A door lever on an outdoor steel cabinet needs a bearing in the door leaf, which also stops the lever at both ends of its quarter turn.

Depths run inward from the leaf's outer face.

- The leaf is 2 mm sheet with a 26.2 mm hole.
- The bought lever has a round spindle of 15.9 mm. Its hub, 32 mm across, faces the leaf 5.1 mm outside it. Behind the leaf, a cam sits on the spindle at depth 33.3 mm. Hub and cam must turn freely, with less than 0.5 mm of end play.
- A 5 mm peg on the hub, 12.5 mm from the axis, reaches to 1.5 mm outside the leaf. Seen from outside, it stands at 115° when locked and at 25° when open, anticlockwise from the right.
- A hand pushes with 60 N at 190 mm, also against the stops.
- Rain, -45 to 40 °C; 360 a year.

In 2 mm sheet alone the lever would wobble: 0.1 mm of play over 2 mm becomes almost 10 mm at the end of a 190 mm lever. So the bore is 38 mm long, and the same play gives 0.5 mm. It is reamed to 16 mm. The length also sets the end play, 0.4 mm between hub and cam.

The boss is turned from S235 bar, which can be welded to the leaf. A 26 mm shank passes the hole, and a 34 mm rim, 5 mm thick, seats on the outer face.

The stop is an arc slot milled 4 mm deep into the rim, 5.1 mm wide, whose ends let the peg travel 90°. At 60 N the peg presses with 60 x 190 / 12.5 = 910 N on 5 x 3.5 mm, or 52 MPa. The rim's diameter follows from the slot: it leaves about 2 mm of steel both inside and outside it. A 30 mm rim would be cut through.

The part in CadQuery (millimetres):

```python
"""Lever boss. y runs inward along its axis, and the leaf's outer face is at y = -FRAME_T, so a depth in the leaf is y + 3."""

from math import atan2, cos, degrees, hypot, radians, sin
import cadquery as cq

FRAME_T = 3
LEVER_TILT = 25
LEVER_PEG_R = 12.5
BOSS_BORE, BOSS_D, BOSS_RIM_D, BOSS_FACE_Y, STOP_SLOT_W, STOP_SLOT_Y = 16, 26, 34, -8, 5.1, -4
CAM_Y = 30.3
BOSS_END_Y = CAM_Y - 0.3


def polar(radius, angle):
    """The point at a radius and an angle in degrees."""
    return radius * cos(radians(angle)), radius * sin(radians(angle))


def arc_slot(radius, start, turn, width, back, front):
    """A slot about the y axis."""
    inner, outer = radius - width / 2, radius + width / 2
    middle, end = start + turn / 2, start + turn
    # the tips of the round ends
    tip_r, tip_turn = hypot(radius, width / 2), degrees(atan2(width / 2, radius))
    return (
        cq.Workplane("XZ", origin=(0, back, 0))
        .moveTo(*polar(outer, start))
        .threePointArc(polar(outer, middle), polar(outer, end))
        .threePointArc(polar(tip_r, end + tip_turn), polar(inner, end))
        .threePointArc(polar(inner, middle), polar(inner, start))
        .threePointArc(polar(tip_r, start - tip_turn), polar(outer, start))
        .close()
        .extrude(back - front)
    )


bore, shank, rim = BOSS_BORE / 2, BOSS_D / 2, BOSS_RIM_D / 2
result = (
    cq.Workplane("XY")
    .polyline([
        (bore, BOSS_FACE_Y),
        (rim - 1, BOSS_FACE_Y),
        (rim, BOSS_FACE_Y + 1),
        (rim, -FRAME_T),
        (shank, -FRAME_T),
        (shank, BOSS_END_Y - 1),
        (shank - 1, BOSS_END_Y),
        (bore, BOSS_END_Y),
    ])
    .close()
    .revolve(360, (0, 0, 0), (0, 1, 0))
    .cut(arc_slot(LEVER_PEG_R, LEVER_TILT, 90, STOP_SLOT_W, STOP_SLOT_Y, BOSS_FACE_Y))  # the lever's stops
)
```
